A radio-frequency matching box needs a mount for its input jack and the small measuring board round the jack's pin. 60 a year.

Datum: the upright base plate's face and the jack's centre line; heights from the jack's seat.
- N jack, 15.88 mm thread, upright, 46 mm from the base. The plug comes from below.
- Base: two M4 threads at x ±12, 14 mm up.
- The box's loose floor lies 2.5 mm below the seat and must stay free.
- Board: 42 mm wide, ending 92 mm from the base. It stands on three pressed-in standoffs with 4.2 mm shanks, at x 16, 37 mm out, and x ±16, 87 mm out.
- The cable screen's return current, 4.5 A at 13.56 MHz, flows through this part to the base.
- Fitting the plug pushes up with 50 N.

One L of bare 5052-H32 sheet does both jobs: it holds the jack and is a wide, short path for the return current. 5052 folds without cracking, and the outline and all holes come off the laser before a single bend.

The sheet is 2 mm thick, which leaves 0.5 mm over the box's floor. It is 46 mm wide and 94 mm deep, 2 mm past the board on each side and at its end, so the board's edges are protected. The upright foot is 26 mm high, with two 4.5 mm holes for the M4 screws.

When the plug is pushed on, 50 N acts about 42 mm from the bend: 2.1 Nm on a section of 46 x 2 mm is roughly 70 MPa, well under this alloy's yield. The jack's hole is 16.2 mm. The standoff holes are 4.2 mm for pressing in, and the nearest keeps 8 mm of metal to the jack.

The part in CadQuery (millimetres):

```python
"""Jack bracket. x = 0 is the jack's centre line and y = 0 the base's face; z = 0 is the sheet's underside, 2 mm below the jack's seat."""

import cadquery as cq

CLEAR = {3: 3.4, 4: 4.5, 5: 5.5, 6: 6.6, 8: 9, 12: 13}
PLATE = 2  # inner sheet work
PANEL_HOLE = {12: 12.5, 14.29: 14.6, 15.88: 16.2, 16: 16.5, 20: 20.5, 22: 22.3, 30: 30.5}  # by a fitting's thread; 22 is that of IEC 60947-5-1
ROOM_D = 380
WALL = 20
SEAL_Y = -22  # front of the chamber that carries the box; it cancels out below
BACK_Y = SEAL_Y + ROOM_D
BOX_END = BACK_Y + WALL
MATCH_T = 6
MATCH_Y = BOX_END + MATCH_T
CAPACITOR_Y = MATCH_Y + 46
JACK_AT = (0, CAPACITOR_Y - MATCH_Y)
JACK_SCREWS = [(x, 16) for x in (-12, 12)]
N_THREAD = 15.88  # N jack, 5/8-24
BRACKET_FOOT, BRACKET_RIM = 26, 2
DETECTOR_W, DETECTOR_L, DETECTOR_OFF = 42, 60, 16  # the jack's pin runs through its origin
DETECTOR_POSTS = [
    (i * (DETECTOR_W - 10) / 2, DETECTOR_OFF + k * (DETECTOR_L - 10) / 2)
    for i, k in ((-1, 1), (1, -1), (1, 1))
]  # three corners only: one of the box's capacitors lies close above the fourth
DETECTOR_HOLES = [(x, JACK_AT[1] + y) for x, y in DETECTOR_POSTS]
CLINCH_D = 4.2

half = DETECTOR_W / 2 + BRACKET_RIM
length = JACK_AT[1] + DETECTOR_OFF + DETECTOR_L / 2 + BRACKET_RIM

# bent sheet, with an inside radius of its thickness
bracket = (
    cq.Workplane("YZ")
    .polyline([
        (0, BRACKET_FOOT), (0, 0), (length, 0),
        (length, PLATE), (PLATE, PLATE), (PLATE, BRACKET_FOOT),
    ])
    .close()
    .extrude(half, both=True)
    .edges("<Y and <Z")
    .fillet(2 * PLATE)
    .edges(cq.selectors.NearestToPointSelector((0, PLATE, PLATE)))
    .fillet(PLATE)
)

# holes for the detector's posts and the jack
bracket = bracket.cut(
    cq.Workplane("XY").pushPoints(DETECTOR_HOLES).circle(CLINCH_D / 2).extrude(PLATE)
).cut(
    cq.Workplane("XY").center(*JACK_AT).circle(PANEL_HOLE[N_THREAD] / 2).extrude(PLATE)
)

# screw holes in the foot
bracket = bracket.cut(
    cq.Workplane("XZ", origin=(0, PLATE, 0))
    .pushPoints(JACK_SCREWS)
    .circle(CLEAR[4] / 2)
    .extrude(PLATE)
)

result = bracket
```
